We need one piece that keeps a battery from hopping in its cradle and also carries a plate of electronics above it. Datum: the vehicle's centre line and axle, y rearward.

The battery, 11.5 kg, spans x ±145 and y -156 to -46, and its top is 5 below the two ledges that you may use. Assume that a bump lifts it with its own weight. Two plugs on its top start at y -76 and must come off with your piece in place. Two foam pads, 40 x 30 and 7 thick, press on the battery at x ±125, y -101.

The ledges run along the side plates, x 155 to 177, with M6 threads at x ±166, y -125 and -180. The electronics plate, about 2 kg complete, stands on M5 standoffs at x ±138, y -147 and -205. Build 100 a year.

Both jobs fit in one flat frame. I cut it by laser from 6 mm 6061, which gives the M5 standoffs more than a diameter of thread without nuts over the battery.

Lying on the ledges, it stands 5 above the battery and squeezes the 7 mm pads by 2. That holds the pack down without a hard clamp. The rear cross strip is 36 wide, so each 30 mm pad has full backing, and it ends at y -84, 8 short of the plugs.

The body is 294 wide and reaches forward to y -213, past the front standoffs. Only two ears widen it to 350, where the four M6 screws sit; they stay 2 clear of the side plates. The battery's 113 N are small for these sections, so a large window with 12 mm corners opens the middle.

CAD program (build123d, mm):

```python
"""Battery strap."""

from build123d import *

CLEAR = {3: 3.4, 4: 4.5, 5: 5.5, 6: 6.6, 8: 9, 10: 11}
HALF = 177  # centre to the inside of a side plate
LEDGE_W = 22
LEDGE_PITCH = 55
LEDGE_X = HALF - LEDGE_W / 2
LOW_LEDGE = (-125, 240)
STRAP_T = 6
STRAP_Y = (-213, -84)
SHELF_HALF = 147


def grid(a, b, at=(0, 0)):
    return [(at[0] + i * a / 2, at[1] + j * b / 2) for i in (1, -1) for j in (1, -1)]


def both(points):
    return [(s * p[0], *p[1:]) for s in (1, -1) for p in points]


STRAP_HOLES, SHELF_HOLES = both([(LEDGE_X, LOW_LEDGE[0] - k * LEDGE_PITCH) for k in (0, 1)]), grid(276, 58, (0, -176))
CUT = Mode.SUBTRACT


def outline(*corners):
    """A polygon; a third number rounds that corner."""
    if sum(a[0] * b[1] - a[1] * b[0] for a, b in zip(corners, corners[1:] + corners[:1])) < 0:
        corners = corners[::-1]
    with BuildSketch(mode=Mode.PRIVATE) as shape:
        Polygon(*[c[:2] for c in corners], align=None)
        for c in corners:
            if len(c) > 2 and c[2]:
                fillet(shape.vertices().sort_by_distance((c[0], c[1], 0))[0], c[2])
    return shape.sketch


def symmetric(*half):
    return outline(*half, *[(-c[0], *c[1:]) for c in half[::-1]])


def holes(points, d):
    with Locations(*points):
        Circle(d / 2, mode=CUT)


def window(x0, x1, y0, y1, r=0, mode=CUT):
    with Locations(((x0 + x1) / 2, (y0 + y1) / 2)):
        RectangleRounded(abs(x1 - x0), abs(y1 - y0), r, mode=mode) if r else Rectangle(abs(x1 - x0), abs(y1 - y0), mode=mode)


# Holds the battery down and carries the electronics plate
(front, back), ears = STRAP_Y, (STRAP_HOLES[1][1] - 10, STRAP_HOLES[0][1] + 10)
with BuildPart() as strap:
    with BuildSketch():
        add(symmetric((SHELF_HALF, front, 5), (SHELF_HALF, ears[0], 5), (HALF - 2, ears[0], 5), (HALF - 2, ears[1], 5), (SHELF_HALF, ears[1], 5), (SHELF_HALF, back, 5)))
        window(25 - SHELF_HALF, SHELF_HALF - 25, front + 16, back - 36, 12)
        holes(STRAP_HOLES, CLEAR[6])
        holes(SHELF_HOLES, 5)
    extrude(amount=STRAP_T)

result = strap.part
```
